The stator of a 400 V motor, running in oil inside a conveyor drum, needs insulation between the copper in each slot and the steel sheets. The stack is 175 mm long. Measured from its axis, a slot runs with straight sides from a shoulder at 79.5 mm, where it is 5.0 mm wide, to a round bottom of 3.8 mm radius centred at 99 mm. It takes 52 conductors of two 0.8 mm wires, drawn in from the bore; a separate cap then closes it and laps 4 mm inside the lining. The winding heads begin 4 mm beyond the stack's faces, varnish bonds the whole, and thermal switches trip at 130 °C. An uncut motor has 48 slots, which is 28,800 a year for 600 motors; the sectioned one keeps 37, or 22,200 at the same rate.

Every square millimetre of lining is lost to copper, so this is a thin film and not a moulded trough. Polyester film stands the 130 °C at which the switches trip, and it folds hot and keeps its shape. The blank is a plain rectangle, cut on a steel-rule die, which is a cheap tool for tens of thousands of pieces.

At 0.3 mm thick and about 50 mm round, the film fills 15 mm² of a slot of about 145 mm². It follows the straight sides and the round bottom, so no corner is left empty behind it. Both legs end at the slot's shoulder. The side toward the bore stays open for the wires, and the legs are long enough for the cap's 4 mm lap.

The liner is 181 mm long. The 3 mm that stand out at each end keep the wires off the sharp edges of the end sheets, and stop 1 mm short of the winding heads.

The part in CadQuery (millimetres):

```python
"""Slot liner."""

from math import cos, radians, sin, tan
import cadquery as cq

CORE_L = 175
STATOR_SLOTS = 48
TOOTH_W = 5.4
SLOT_SHOULDER_R = 79.5
SLOT_END_R = 99
SLOT_PITCH = 360 / STATOR_SLOTS
LINER_T = 0.3
LINER_CUFF = 3


def polar(r, angle):
    return r * cos(radians(angle)), r * sin(radians(angle))


def slot_half_width(r, inset=0):
    return r * tan(radians(SLOT_PITCH / 2)) - (TOOTH_W / 2 + inset) / cos(radians(SLOT_PITCH / 2))


def slot(start, inset=0):
    """A round-bottomed stator slot between parallel teeth, along x from the radius start."""
    end_r = SLOT_END_R * sin(radians(SLOT_PITCH / 2)) - TOOTH_W / 2 - inset
    dx, y = polar(end_r, 90 + SLOT_PITCH / 2)
    x = SLOT_END_R + dx
    return (
        cq.Workplane("XY")
        .moveTo(x, y)
        .lineTo(start, slot_half_width(start, inset))
        .lineTo(start, -slot_half_width(start, inset))
        .lineTo(x, -y)
        .threePointArc((SLOT_END_R + end_r, 0), (x, y))
        .close()
    )


liner = (
    slot(SLOT_SHOULDER_R)
    .extrude(CORE_L + 2 * LINER_CUFF)
    .cut(slot(SLOT_SHOULDER_R - 1, LINER_T).extrude(CORE_L + 2 * LINER_CUFF))
)

result = liner
```
